This is the plate on which a sealing machine's head and conveyor stand. It tilts up to 15°. Measure x from the middle of its width and y forward from its rear edge.

- A welded skirt under the edge is 630 mm wide and 430 mm deep outside, with 48 mm radii at the front corners. A back plate closes the rear.
- Two rails stand on 3 mm feet, each foot held by two M5 screws from above: x = ±233 and ±281, y = 40 and 405. They carry about 40 kg, plus 3 kg of bags.
- A 12 mm hose passes at x = 88, y = 140, and a 6 mm cable at x = 118, y = 112. Both need edge protection, for which 28 mm grommets are in stock.
- A lug for a 240 N gas spring is welded underneath at the rear, x = 25 to 31.
- Two tilt arms bear on the underside at x = ±303.5 to ±311.5.

Painted, wiped daily. 800 a year.

The plate closes a welded box, so I make it of S235 like the skirt and laser-cut it in one pass with all its holes. Its outline is the skirt's: 630 x 430 mm with 48 mm front radii. The weld then runs round a flush edge and can be dressed.

The thickness is 2.5 mm. The skirt, back and lug stiffen it from below. An M5 thread cut straight into it would have only three turns (2.5 / 0.8), too few for the rails. The eight rail holes are therefore 6.4 mm, for M5 nuts pressed in from below. The nuts' bodies end at x = 285, 18 mm short of the tilt arms.

Hose and cable get 28 mm holes for the stock grommets. The holes are 41 mm apart, which leaves 13 mm of plate between them.

The part in build123d (millimetres):

```python
"""Table top. Its upper face is z = 0. Here y runs to the rear, from 190 in front of the rear edge: the brief's y is 190 minus this one."""

from build123d import *

SIDES = (-1, 1)  # left, right; or front, rear
CLINCH = {3: (4.2, 6.3, 1.5), 4: (5.4, 7.9, 2), 5: (6.4, 8.7, 2), 6: (8.7, 11, 4)}  # hole, body, height
TOP_HOLE_D = 28
TABLE_X = 315
TABLE_FRONT = -240
TABLE_REAR = 190
TABLE_T = 2.5
TABLE_R = 48
RAIL_X = 257
RAIL_FEET_Y = (-215, 150)
RAIL_SCREW_X = 24
RAIL_SCREWS = [(s * RAIL_X + t * RAIL_SCREW_X, y) for s in SIDES for t in SIDES for y in RAIL_FEET_Y]
TABLE_HOLES = [(88, 50), (118, 78)]  # hose and pump cable


def level(z):
    return Plane.XY.offset(z)


def outline(plane, points):
    """A closed outline through (u, v), or (u, v, corner radius)."""
    with BuildSketch(plane) as sketch:
        Polygon(*[p[:2] for p in points], align=None)
        for p in points:
            if len(p) > 2:
                fillet(sketch.vertices().sort_by_distance((*p[:2], 0))[0], p[2])
    return sketch.sketch


def circles(plane, spots, d):
    with BuildSketch(plane) as sketch:
        with Locations(*spots):
            Circle(d / 2)
    return sketch.sketch


def cut(sketch, depth):
    """Cuts into the face that the sketch lies on."""
    extrude(sketch, amount=-depth, mode=Mode.SUBTRACT)


def drill(plane, spots, d, depth):
    cut(circles(plane, spots, d), depth)


with BuildPart() as part:
    extrude(outline(level(0), [(-TABLE_X, TABLE_REAR, 2), (-TABLE_X, TABLE_FRONT, TABLE_R), (TABLE_X, TABLE_FRONT, TABLE_R), (TABLE_X, TABLE_REAR, 2)]), amount=-TABLE_T)
    drill(level(0), RAIL_SCREWS, CLINCH[5][0], TABLE_T)
    drill(level(0), TABLE_HOLES, TOP_HOLE_D, TABLE_T)

result = part.part
```
